A servo motor is closed at the back by a cover that lies in a recess 3 mm deep. The recess is an 88 mm circle about the axis, joined to a hump 61 mm wide that rises to 51.5 mm above it, with 13.5 mm corners and 4 mm fillets where the two meet. A gasket lies under the cover, inside a bare metal land that also earths it. Six M3 threads wait below: one 47 mm above the axis, the others 39.5 mm from it at 45°, 135°, 200°, 270° and 340°. On the axis, 24 mm below the outer face, is an M5 cap screw with an 8.5 mm head. It must go in and out with the cover closed, and the opening must then seal against water. The turning shaft ends 2 mm under the cover. 300 a year.

A flat part with a free outline suits the laser, so I cut it from 3 mm 6061, which lies flush in the recess. The outline is 0.25 mm smaller than the recess all round.

The way to the screw is an M10 × 1 thread on the axis. Its core of about 8.9 mm passes the 8.5 mm head, and a bought plug with its own O-ring closes it. Three turns of thread are enough, as they only press the ring. The plug reaches 0.5 mm below the cover and stays clear of the shaft.

The six M3 holes are countersunk. The countersinks are 6.7 mm wide and 1.7 mm deep, which leaves 1.3 mm of plate under them. The edges are tumbled and the outside is painted, but the underside and the plug's seat stay bare, for the earth contact and the seal.

The part in CadQuery (millimetres):

```python
"""Rear cover."""

from math import cos, hypot, radians, sin
import cadquery as cq

REAR_ROOM_D = 72
NECK_R = 12
COVER_T = 3
BAY_W = 45
BAY_ROOF = 43.5
BAY_R = 5.5
COVER_LAP = 8
COVER_PLAY = 0.25
ACCESS_D = 10
CLEARANCE = {2.5: 2.9, 3: 3.4, 4: 4.5, 5: 5.5}
COUNTERSINK = 2.24  # head of ISO 10642, in diameters


def polar(r, angle):
    return r * cos(radians(angle)), r * sin(radians(angle))


COVER_HOLES = [(0, BAY_ROOF + 3.5), *[polar(REAR_ROOM_D / 2 + 3.5, angle) for angle in (135, 200, 270, 340, 45)]]


def room_outline(height, lap=0):
    """The opening that the cover closes, a circle with a hump above it, grown by lap all round."""
    hump = (
        cq.Workplane("XY")
        .center(0, BAY_ROOF / 2)
        .rect(BAY_W + 2 * lap, BAY_ROOF + 2 * lap)
        .extrude(height)
        .edges("|Z")
        .fillet(max(BAY_R + lap, 1))
    )
    return (
        cq.Workplane("XY")
        .circle(REAR_ROOM_D / 2 + lap)
        .extrude(height)
        .union(hump)
        .edges("|Z")
        .filter(lambda e: abs(abs(e.Center().x) - BAY_W / 2 - lap) < 0.01
                and abs(hypot(e.Center().x, e.Center().y) - REAR_ROOM_D / 2 - lap) < 0.01)
        .fillet(NECK_R - lap)
    )


cover = (
    room_outline(COVER_T, COVER_LAP - COVER_PLAY)
    .faces(">Z")
    .workplane(origin=(0, 0, 0))
    .hole(ACCESS_D)
    .faces(">Z")
    .workplane(origin=(0, 0, 0))
    .pushPoints(COVER_HOLES)
    .cskHole(CLEARANCE[3], 3 * COUNTERSINK, 90)
)

result = cover
```
